This part carries a vacuum gripper's body, slides 10 mm upward against a spring and brings the air down. Yearly need: 3,000.

Heights are from the ledge in the body on which it seats. The body has an 8 mm H7 socket above the ledge with an O-ring in its wall. The ledge is 2.5 mm thick, with a 6.4 mm window flattened 2.45 mm from the axis; an M6 × 0.75 nut, 3 mm thick, clamps from below. With the stem out, an 8 mm bronze bush guides it from 27 to 42 mm, and the fixed bushing's top is at 49 mm. A 7 × 11 × 1 mm soft washer must land there. A guide pin with a 2.95 mm nose, its tip 2.9 mm from the axis, stands at 45.5 mm on the window's flat side and ends the way in.

The hose is 8 × 5 mm. Loads: 300 N upward; 150 N downward, when a worn cup is pulled off the body; 150 N sideways, 6.5 mm below the ledge; 70 N sideways at the hose.

One piece from shoulder to hose barbs means no threaded joint or sealant near the guide. It is turned from 9 mm hexagon bar in brass C360; the bar's own flats become the head that a spanner holds. A 3 mm air way is drilled from both ends, and the outside is nickel plated.

The 7.95 mm journal serves both bush and socket, with a tapered lead for the O-ring. The soft washer sits in a 7 mm groove under the head. The keyway is 3 mm wide, and its lower end meets the pin after 10 mm. Its upper end has 0.5 mm to spare, so the washer ends the way out. The floor, 2.6 mm from the axis, leaves 1.1 mm over the air way. Keyway and tail flat are milled in one set-up, to keep them in line.

The sideways 150 N acts 33.5 mm below the bush: 5,025 N mm / 48.3 mm³ = 104 MPa, about a third of the drawn bar's yield.

The model, in CadQuery:

```python
"""Stem. The keyway, the tail's flat and one flat of the head all face +y."""

import math

import cadquery as cq

LEAD_IN = 0.5
CUP_H = 36
FLANGE_T = 4
SOCKET_L = 7
TAIL_D = 6
TAIL_L = 6.5
TAIL_FLAT = 2.4
STEM_D = 8
STEM_PLAY = 0.05  # in liner and plug, 0.04 once plated
STEM_LEAD_W, STEM_LEAD_L = 0.25, 0.9  # leads into liner and O-ring
HEAD_AF, HEAD_H = 9, 3  # a spanner holds the stem here
NIPPLE_NECK_D, NIPPLE_NECK_L = 5.4, 2.4
BARB_D, BARB_L, BARB_LAND = 6.6, 3.5, 0.2  # for polyurethane tube 8 x 5
BARBS, BARB_ROOT, NIPPLE_TIP_D = 2, 0.8, 4.6
AIR_D = 3
STROKE = 10
KEYWAY_W, KEYWAY_FLOOR = 3, 2.6  # the floor from the axis
KEYWAY_SPARE = 0.5  # so that the stop washer ends the way out
WASHER_T = 1
WASHER_BORE = 7
COLLAR_T = 1.5
SPRING_L = 19.5
BUSH_L = 21
LINER_SEAT = 14  # the rest of the liner stands out and centres the spring
BOTTLE_H = 41
CAP_H, CAP_GAP = 6, 0.8
CAP_AIR = 0.2
CAP_Z = BOTTLE_H + CAP_GAP
CUP_Z = CAP_Z + CAP_H + CAP_AIR
PLUG_Z = CUP_Z + CUP_H + FLANGE_T
STEM_Z = PLUG_Z - SOCKET_L
SPRING_Z = PLUG_Z + COLLAR_T
BUSH_Z = SPRING_Z + SPRING_L
WASHER_Z = BUSH_Z + BUSH_L
JOURNAL_D = STEM_D - STEM_PLAY
JOURNAL_L = WASHER_Z - STEM_Z
HEAD_Z = JOURNAL_L + WASHER_T
STEM_TOP = HEAD_Z + HEAD_H + NIPPLE_NECK_L + BARBS * BARB_L
PIN_H = (LINER_SEAT + BUSH_L) / 2  # above the bushing's lower face
KEYWAY_LOW = BUSH_Z + PIN_H - STROKE - STEM_Z  # the centres of its round ends
KEYWAY_HIGH = KEYWAY_LOW + STROKE + KEYWAY_SPARE


def barb_outline():
    """Radius and height along the nipple's neck and barbs, from the head to the tip."""
    neck, barb = NIPPLE_NECK_D / 2, BARB_D / 2
    points = [(neck, HEAD_Z)]
    for k in range(BARBS):
        z = HEAD_Z + HEAD_H + NIPPLE_NECK_L + k * BARB_L
        points += [(neck, z), (barb, z), (barb, z + BARB_LAND), (neck, z + BARB_L - BARB_ROOT)]
    return [*points[:-1], (NIPPLE_TIP_D / 2, STEM_TOP)]


r, tail, groove = JOURNAL_D / 2, TAIL_D / 2, WASHER_BORE / 2
section = [(0, -TAIL_L), (tail - LEAD_IN, -TAIL_L), (tail, -TAIL_L + LEAD_IN), (tail, 0),
           (r - STEM_LEAD_W, 0), (r, STEM_LEAD_L), (r, JOURNAL_L),
           (groove, JOURNAL_L), (groove, HEAD_Z), *barb_outline(), (0, STEM_TOP)]
head = (
    cq.Workplane("XY", origin=(0, 0, HEAD_Z))
    .polygon(6, HEAD_AF / math.cos(math.pi / 6))
    .extrude(HEAD_H)
)
bore = (
    cq.Workplane("XY", origin=(0, 0, -TAIL_L - 1))
    .circle(AIR_D / 2)
    .extrude(STEM_TOP + TAIL_L + 2)
)
keyway = (
    cq.Workplane("XZ", origin=(0, KEYWAY_FLOOR, 0))
    .center(0, (KEYWAY_LOW + KEYWAY_HIGH) / 2)
    .slot2D(KEYWAY_HIGH - KEYWAY_LOW + KEYWAY_W, KEYWAY_W, 90)
    .extrude(-r)
)
tail_flat = (
    cq.Workplane("XZ", origin=(0, TAIL_FLAT, 0))
    .center(0, -TAIL_L / 2)
    .rect(STEM_D, TAIL_L)
    .extrude(-tail)
)
stem = (
    cq.Workplane("XZ")
    .polyline(section)
    .close()
    .revolve(360, (0, 0, 0), (0, 1, 0))
    .union(head)
    .cut(bore)
    .cut(keyway)
    .cut(tail_flat)
)

result = stem
```
